This open rectangular vessel holds powder or molten copper in a tilting furnace.

- Hold 300 mL or more; bear a load of 31 N on the floor without leaking.
- Room: 100 × 110 mm, 80 mm high; 600 g at most.
- Bear 2,000 °C in argon and 1,600 °C in vacuum.
- Datum: a flat plate and two upright legs at 90°, inside bend radius 12 mm. The vessel touches all three.
- From above, bend at top left: the top leg's pins are 22 and 77 mm from the left leg; the left leg's are 22 and 87 mm from the top leg. All sit at heights 15 and 55 mm.
- Pins: graphite, like the plate and legs, 5 mm diameter, 4.5 mm proud, chamfered; one leg's go in last. They alone hold the vessel at 90° tilt.
- Pouring starts at the corner opposite the bend.
- A flat lid rests on top.
- The inside is brushed clean.
- 200 a year.

The pins decide the wall. Each needs a hole 5 mm deep, and 4 mm left behind it keeps the cavity tight, so the walls are 9 mm. Holes of 5.5 mm give 0.25 mm of play all round, and countersinks guide the pins in.

Graphite bears the heat and expands with the graphite legs and pins. Milling from one block leaves no seam to leak, and 200 a year doesn't justify a mould.

Going 13 mm past the farthest pins gives 90 × 100 mm. At 70 mm high over a 10 mm floor, the cavity holds about 352 mL. Charge at most 2.4 kg of copper, which melts to 300 mL at 8.0 g/mL; a full 31 N of it would melt to about 395 mL and spill. The corner at the bend is R13, to clear its 12 mm radius.

Inside corners are R5.5, so a 10 mm cutter can sweep round them 60 mm down. The pouring corner tightens to R1 at the rim, which stays flat for the lid. An R3 floor fillet resists cracking and brushes clean, and 0.4 mm edge breaks limit chipping.

The part in FreeCAD (millimetres):

```python
"""Boat. One block of graphite, base centred on the origin at z = 0, mouth up; heel at -x +y, lip at +x -y.
The legs touch it at x = -45 and y = 50, and their bend is at the heel."""

import math

import FreeCAD as App
import Part
from FreeCAD import Vector

WIDTH = 90
LENGTH = 100
HEIGHT = 70
WALL = 9
FLOOR = 10
CORNER_R = 6  # three outside corners
HEEL_R = 13  # the fourth, between the two drilled walls
EDGE_BREAK = 0.4  # against chipping
CAVITY_W = WIDTH - 2 * WALL
CAVITY_L = LENGTH - 2 * WALL
CAVITY_R = 5.5
FLOOR_R = 3  # keeps cracks from starting round the floor
LIP_R = 1
LIP_DEPTH = 10
HOLE_D = 5.5  # loose on chamfered 5 mm pins, whose shoulders stop them 0.5 short of the bottom
HOLE_WEB = 4  # the holes are blind, so that the cavity stays tight
HOLE_DEPTH = WALL - HOLE_WEB
HOLE_BOTTOM_R = 1  # keeps cracks from starting round the web
MOUTH_D = 6.5  # a 90 degree countersink leads the pin in and keeps the edge from chipping
HOLE_FROM_HEEL = 22
HOLE_FROM_CORNER = 13
HOLE_ROW_PITCH = 40
HOLE_SHIFT = (HOLE_FROM_HEEL - HOLE_FROM_CORNER) / 2
# Both walls have z pointing into the block
END_WALL = App.Placement(
    Vector(HOLE_SHIFT, LENGTH / 2, HEIGHT / 2),
    App.Rotation(Vector(1, 0, 0), Vector(0, 0, 1), Vector(0, -1, 0), "ZXY"),
)
SIDE_WALL = App.Placement(
    Vector(-WIDTH / 2, -HOLE_SHIFT, HEIGHT / 2),
    App.Rotation(Vector(0, 1, 0), Vector(0, 0, 1), Vector(1, 0, 0), "ZXY"),
)
END_PITCH = WIDTH - HOLE_FROM_HEEL - HOLE_FROM_CORNER
SIDE_PITCH = LENGTH - HOLE_FROM_HEEL - HOLE_FROM_CORNER  # the same edge distances on the heel's other wall

boat = Part.makeBox(WIDTH, LENGTH, HEIGHT, Vector(-WIDTH / 2, -LENGTH / 2, 0))
uprights = [e for e in boat.Edges if e.BoundBox.ZLength > HEIGHT / 2]
corners = [e for e in uprights if e.CenterOfMass.x > 0 or e.CenterOfMass.y < 0]
boat = boat.makeFillet(CORNER_R, corners)
heel = [
    e
    for e in boat.Edges
    if e.BoundBox.ZLength > HEIGHT / 2
    and (e.CenterOfMass - Vector(-WIDTH / 2, LENGTH / 2, HEIGHT / 2)).Length < 0.01
]
boat = boat.makeFillet(HEEL_R, heel)

# Cavity
cavity = Part.makeBox(CAVITY_W, CAVITY_L, HEIGHT - FLOOR, Vector(-CAVITY_W / 2, -CAVITY_L / 2, FLOOR))
cavity = cavity.makeFillet(CAVITY_R, [e for e in cavity.Edges if e.BoundBox.ZLength > FLOOR])
cavity = cavity.makeFillet(FLOOR_R, [e for e in cavity.Edges if e.CenterOfMass.z < FLOOR + 0.01])
boat = boat.cut(cavity)

# Pouring lip
sections = []
for z, radius in ((HEIGHT - LIP_DEPTH, CAVITY_R), (HEIGHT, LIP_R)):
    x, y = CAVITY_W / 2, -CAVITY_L / 2
    size = 2 * CAVITY_R
    inset = radius * (1 - math.sqrt(0.5))
    start = Vector(x - radius, y, z)
    end = Vector(x, y + radius, z)
    arc = Part.Arc(start, Vector(x - inset, y + inset, z), end).toShape()
    sides = Part.makePolygon(
        [end, Vector(x, y + size, z), Vector(x - size, y + size, z), Vector(x - size, y, z), start]
    )
    sections.append(Part.Wire([arc] + sides.Edges))
lip = Part.makeLoft(sections, True, True)
boat = boat.cut(lip).removeSplitter()

# Edge breaks round base and rim
breaks = [e for e in boat.Edges if e.CenterOfMass.z < 0.01 or e.CenterOfMass.z > HEIGHT - 0.01]
boat = boat.makeChamfer(EDGE_BREAK, breaks)

# Pin holes
hole = Part.makeCylinder(HOLE_D / 2, HOLE_DEPTH)
hole = hole.makeFillet(HOLE_BOTTOM_R, [e for e in hole.Edges if e.CenterOfMass.z > HOLE_DEPTH - 0.01])
mouth = Part.makeCone(MOUTH_D / 2, HOLE_D / 2, (MOUTH_D - HOLE_D) / 2)
hole = hole.fuse(mouth).removeSplitter()
for wall, pitch in ((END_WALL, END_PITCH), (SIDE_WALL, SIDE_PITCH)):
    for x in (-pitch / 2, pitch / 2):
        for y in (-HOLE_ROW_PITCH / 2, HOLE_ROW_PITCH / 2):
            spot = wall * App.Placement(Vector(x, y, 0), App.Rotation())
            boat = boat.cut(hole.transformed(spot.toMatrix()))

result = boat
Part.show(result)
```
